The deck of a personnel lift has two long side members of 32 mm square steel tube, with 308 mm clear between them. I'm after the members that run across; three per deck, six a year. The rearmost goes between two upright corner sockets instead, which are also 32 mm square and 308 mm apart. The tops of all three cross members must be level with the side tubes, because the plywood floor lies on both. The hardest worked one carries two pivot brackets, 100 mm either side of the middle. Each pivot is 50 mm from the tube's vertical face and can push up or down with 2.4 kN, so it twists the tube as well as bending it. Everything is welded and painted.

Twist decides the section. A pivot 50 mm off the face is 66 mm from the axis of a 32 mm tube, so 2.4 kN twists it with 158 N m. An open channel would be poor at that; a closed square tube is good.

In 32 × 32 × 2 mm the shear stress is 44 MPa. The bracket is 54 mm from the tube's end, which adds about 130 N m of bending, or 60 MPa with the corners rounded. The 2.4 kN also shears the two upright walls directly, by 16 to 22 MPa, and in the wall on the pivot's side this adds to the twist. Together they come to some 116 MPa. Mild steel would do, but S355 lifts the margin from about 2.0 to 3.1 on a welded piece that carries a person.

The 32 mm square also matches the side tubes, so tops and undersides are flush. The tube is sawn square to 308 mm and welded all round at both ends. It has no holes.

The model, in FreeCAD:

```python
"""Deck cross tube."""

import FreeCAD as App
import Part
from FreeCAD import Vector

WALL, TUBE_R = 2, 3  # wall and corner of the steel tubes
POST_X, DECK_TUBE = 170, 32
DECK_IN = POST_X - DECK_TUBE / 2


def rounded_bar(w, h, start, end, r):
    bar = Part.makeBox(end - start, w, h, Vector(start, -w / 2, -h / 2))
    return bar.makeFillet(r, [e for e in bar.Edges if e.BoundBox.XLength > 1])


def box_tube(w, h, start, end, wall=WALL):
    """Along x, w wide in y and h high in z."""
    outer = rounded_bar(w, h, start, end, TUBE_R)
    inner = rounded_bar(w - 2 * wall, h - 2 * wall, start, end, TUBE_R - wall)
    return outer.cut(inner)


result = box_tube(DECK_TUBE, DECK_TUBE, -DECK_IN, DECK_IN)
Part.show(result)
```
